We need the plate that joins a robot's welded pedestal to the beam on top of it. Measure x from the foot's middle and y from the centre line.

- Below: two upright side plates, 10 mm thick, with outer faces at y = ±90. Their top edges are level from x = -76 to 1179. Cross plates also reach up to it at x = -40 to -32, 100 to 108 and 792 to 800.
- Above: a steel hollow section, 200 wide and 100 high, with 16 mm corner radii, centred on y = 0 and longer than the pedestal at both ends.

All of these are mild steel and are welded to it. An 80 kg carriage runs along the beam and pushes with up to 1.8 kN. The whole robot hangs from a crane when it is fitted, so spare mass is unwelcome. The frame is coated after welding. 400 a year.

The neighbours are welded mild steel, so this is S235 plate too, 20 mm thick and laser-cut in one outline.

It is 1255 x 180 mm, flush with the ends and outer faces of the side plates, so the beam's load passes straight down into them. The beam's flat underside ends at y = ±84, where its corner radius starts. At the plate's edge, y = ±90, the beam has risen 1.2 mm, which leaves a small groove for the weld along each side.

The middle of the plate carries little, so three windows of 220 x 80 mm with 20 mm corners take out 8 kg of 35. They are centred at x = 230, 550 and 1000, clear of all three cross plates; the nearest is 12 mm away. A 50 mm strip stays on each side, over the side plates.

The model, in FreeCAD:

```python
"""Pedestal top."""

import FreeCAD as App
import Part
from FreeCAD import Vector

FOOT_W = 180
TOP_T = 20
PEDESTAL_X = (-76, 1179)
TOP_WINDOWS, TOP_WINDOW = [230, 550, 1000], (220, 80)


def size(span):
    return abs(span[1] - span[0])


def make_window(x):
    length, width = TOP_WINDOW
    window = Part.makeBox(length, width, TOP_T, Vector(x - length / 2, -width / 2, 0))
    corners = [e for e in window.Edges if e.BoundBox.ZLength > TOP_T / 2]
    return window.makeFillet(20, corners)


def make_pedestal_top():
    top = Part.makeBox(size(PEDESTAL_X), FOOT_W, TOP_T, Vector(PEDESTAL_X[0], -FOOT_W / 2, 0))
    for x in TOP_WINDOWS:
        top = top.cut(make_window(x))
    return top


result = make_pedestal_top()
Part.show(result)
```
